Between a robot's shoulder bearing and the tube that carries its arm, a connecting piece passes on 98 N m of torque and 51 N m of tilt. Take the top of the bearing's inner race as zero. The race has a 70 mm bore, is 13 mm high and has a face about 79 mm across. The bearing has its own seals on both sides. From below, a spool enters it by 4 mm, with a 50 mm bore for cables, twelve M4 threads on radius 30 and a 4 mm dowel at that radius. The spool must clamp the race against this piece. At 10 mm up stands the tube's foot, 94 mm across, with a 75 x 2 mm spigot, twelve M4 clearance holes on radius 42.5 and a dowel hole there. Counted anticlockwise from above, the spool's threads start at 15° and its dowel is at 180°; the foot's holes start at 0° and its dowel hole is at 15°. A fixed ring with a 95 mm bore surrounds the piece, and dust should not pass between them. 150 a year.

I turn it from 6061 and drill both bolt circles in the same setting, then anodise it. It is a stepped ring with the cables' 50 mm bore.

A journal goes 8.8 mm down into the race. With the spool's 4 mm that leaves a 0.2 mm gap, so the twelve M4 screws squeeze the race between the two shoulders and never bottom out. The shoulder bears only out to 79 mm; beyond it the underside is 1 mm higher, to stay off the fixed outer race.

At 98 N m each of those screws answers for 98/0.03/12 = 272 N of shear, which friction carries. Their heads sink 4.5 mm into the floor of a 75 mm recess, 2.5 mm deep, that centres the tube's spigot. The foot's screws have 9 mm of thread. The outside is 94 mm. Its 0.5 mm gap to the fixed ring keeps out only coarse dirt; fine dust gets into it, and is stopped by the bearing's own seals.

The model, in OpenSCAD:

```openscad
// Shoulder hub. Its shoulder, at z = 0, stands on the main bearing's inner ring

$fn = 96;
eps = 0.01;

function polar(r, angle) = [r * cos(angle), r * sin(angle)];
function spaced(r, count, first = 0) = [for (k = [0 : count - 1]) polar(r, first + 360 * k / count)];

CLEAR = 4.5;        // M4
COUNTERBORE = 8;    // M4
TIGHT = -0.02;      // reamed holes for pins
SLIP = 0.02;
LEAD_IN = 0.5;
NIP = 0.2;          // a clamp stands this far off its seat, so that it bears on the bearing's ring
CROSS_ROLLER = [70, 100, 13];
HUB_R = 47;
HUB_T = 10;
HUB_BORE = 50;
HUB_SCREWS = spaced(30, 12, 15);
SPOOL_SPIGOT = 4;   // the spool enters the bearing this far
HUB_DOWEL = [polar(30, 180)];
FOOT_DOWEL = [polar(42.5, 15)];
TUBE_D = 75;
TUBE_SPIGOT = 2;
FOOT_SCREWS = spaced(42.5, 12);

journal = CROSS_ROLLER[0] / 2;
low = SPOOL_SPIGOT + NIP - CROSS_ROLLER[2];
bore = HUB_BORE / 2;
floor_z = HUB_T - TUBE_SPIGOT - 0.5;
rim_z = 1;          // underside of the rim, clear of the bearing

// Plain holes from z = bottom to z = top.
module drill(points, d, bottom, top) {
    for (p = points)
        translate([p[0], p[1], bottom])
            cylinder(d = d, h = top - bottom);
}

module counterbore(points, bottom, top, sink) {
    drill(points, CLEAR, bottom - eps, top + eps);
    drill(points, COUNTERBORE, top - sink, top + eps);
}

// Half the section of the turned piece: (radius, z)
module section() {
    polygon([
        [bore, low + LEAD_IN],
        [bore + LEAD_IN, low],
        [journal - LEAD_IN, low],
        [journal, low + LEAD_IN],
        [journal, 0],
        [39.5, 0],
        [39.5, rim_z],
        [HUB_R, rim_z],
        [HUB_R, HUB_T - LEAD_IN],
        [HUB_R - LEAD_IN, HUB_T],
        [TUBE_D / 2 + LEAD_IN, HUB_T],
        [TUBE_D / 2, HUB_T - LEAD_IN],
        [TUBE_D / 2, floor_z],
        [bore + LEAD_IN, floor_z],
        [bore, floor_z - LEAD_IN]
    ]);
}

module hub() {
    difference() {
        rotate_extrude($fn = 360) section();
        counterbore(HUB_SCREWS, low, floor_z, 4.5);
        drill(FOOT_SCREWS, 4, rim_z - eps, HUB_T + eps);
        drill(HUB_DOWEL, 4 + SLIP, low - eps, floor_z + eps);
        drill(FOOT_DOWEL, 4 + TIGHT, rim_z - eps, HUB_T + eps);
    }
}

hub();
```
